A water monitor turns on two swivels. This hollow shaft carries the water through one and joins it to a cast aluminium pipe (A356). Yearly need: 80.

Heights in mm from the swivel's mounting face:
- Housing bore 112 up to 22; O-rings 107 x 3 at 7 and 18.
- Steel nut M120 x 2, 10 high, bearing upward at 33 on a worm wheel.
- Wheel bore 120, up to 54; key 10 x 8 x 20 centred at 43.5.
- Crossed-roller bearing, bore 140, from 54 to 72, clamped by the nut.
- Cap opening 152, up to 78.
- The pipe's shoulder rests at 86; its spigot is 109.7 x 26. Waterway 96.

Load: 16 bar, and a 10.7 kN jet across the axis, 298 above the mounting face. The pipe joint must be tight and permanent, and the lower end is open while it is made.

Everything slides on from the lower end, so the seats are stepped: 111.6 at the seals, M120, 119.9 for the wheel, 140 for the bearing and a 151 shoulder. The nut draws wheel and bearing against that shoulder.

The pipe is aluminium and the joint permanent, so I weld, and choose 6061. The spigot stands in a 110 socket 26 deep. Below it the bore opens in a bevel, which is welded all round through the open nose.

At the weld the jet gives 10.7 kN x 0.243 m = 2.6 kN m. A ring of 110 by 96 sees 47 MPa, plus 7 from pressure. That suits weld-softened metal.

It is turned from hollow bar, nose and seats in one chucking, and the keyseat is milled. Welding pulls, so the bearing's seat keeps 0.3 a side until then and is finished true to the nose.

The model, in CadQuery:

```python
"""Spindle."""

import cadquery as cq

BORE = 96
SPIGOT_D = 110
SPIGOT_L = 26
WELD_BEVEL = 10
SPINDLE_H = 86
SPINDLE_D = 151
SWIVEL_BEARING, BEARING_Z = (140, 175, 18), 54  # crossed rollers, static rating 96 kN; jet and pressure equal 50
SEAL_D = 112
SEAL_Z = (7, 18)
SEAL_DEPTH = 2.5
CHAMBER_Z = 22
WHEEL_FACE = 16
WHEEL_BORE = 120
WORM_Z = 37
KEY = (10, 8, 20)
KEY_Z = 43.5
KEY_DEPTH = 5
NUT_THREAD = 120
NUT_PITCH = 2
WHEEL_RECESS = (129, 4)


def groove(r, floor, z, width=4):
    """The corners of a groove in a profile that rises."""
    return [(r, z - width / 2), (floor, z - width / 2), (floor, z + width / 2), (r, z + width / 2)]


WHEEL_Z = WORM_Z - WHEEL_FACE / 2
NUT_SEAT_Z = WHEEL_Z + WHEEL_RECESS[1]
KEY_SEAT = cq.Plane(origin=(0, 0, KEY_Z), xDir=(0, 0, 1), normal=(-1, 0, 0))


def make_spindle():
    """Only its seals touch the housing. A casting's spigot stands in its socket, and the bevel under it is TIG-welded through the wall, all round, from the open nose:
    55 MPa from jet and pressure. The bearing's seat is finished afterwards."""
    socket, floor = SPIGOT_D / 2, SPINDLE_H - SPIGOT_L
    nose, thread, hub = SEAL_D / 2 - 0.2, NUT_THREAD / 2, WHEEL_BORE / 2 - 0.05
    seat, top, rim = SWIVEL_BEARING[0] / 2 + 0.01, BEARING_Z + SWIVEL_BEARING[2], SPINDLE_D / 2
    relief = thread - 0.75 * NUT_PITCH
    profile = [
        (BORE / 2, 1), (nose - 1, 1), (nose, 2),
        *(q for z in SEAL_Z for q in groove(nose, SEAL_D / 2 - SEAL_DEPTH, z)),
        (nose, CHAMBER_Z + 0.5), (relief, CHAMBER_Z + 0.5), (thread, CHAMBER_Z + 1.5), (thread, NUT_SEAT_Z),
        (relief, NUT_SEAT_Z), (relief, NUT_SEAT_Z + 2 * NUT_PITCH), (hub, NUT_SEAT_Z + 2 * NUT_PITCH), (hub, BEARING_Z + 0.5),
        (seat - 0.5, BEARING_Z + 0.5), (seat, BEARING_Z + 1), *groove(seat, seat - 0.5, top - 1, 2)[:3],
        (rim, top), (rim, SPINDLE_H - 4), (rim - 4, SPINDLE_H),
        (socket + 0.5, SPINDLE_H), (socket, SPINDLE_H - 0.5), (socket, floor), (BORE / 2, floor - WELD_BEVEL),
    ]
    body = cq.Workplane("XZ").polyline(profile).close().revolve(360, (0, 0, 0), (0, 1, 0))
    keyway = (
        cq.Workplane(KEY_SEAT)
        .workplane(offset=WHEEL_BORE / 2 - KEY_DEPTH)
        .slot2D(KEY[2], KEY[0])
        .extrude(2 * KEY_DEPTH)
    )
    return body.cut(keyway)


result = make_spindle()
```
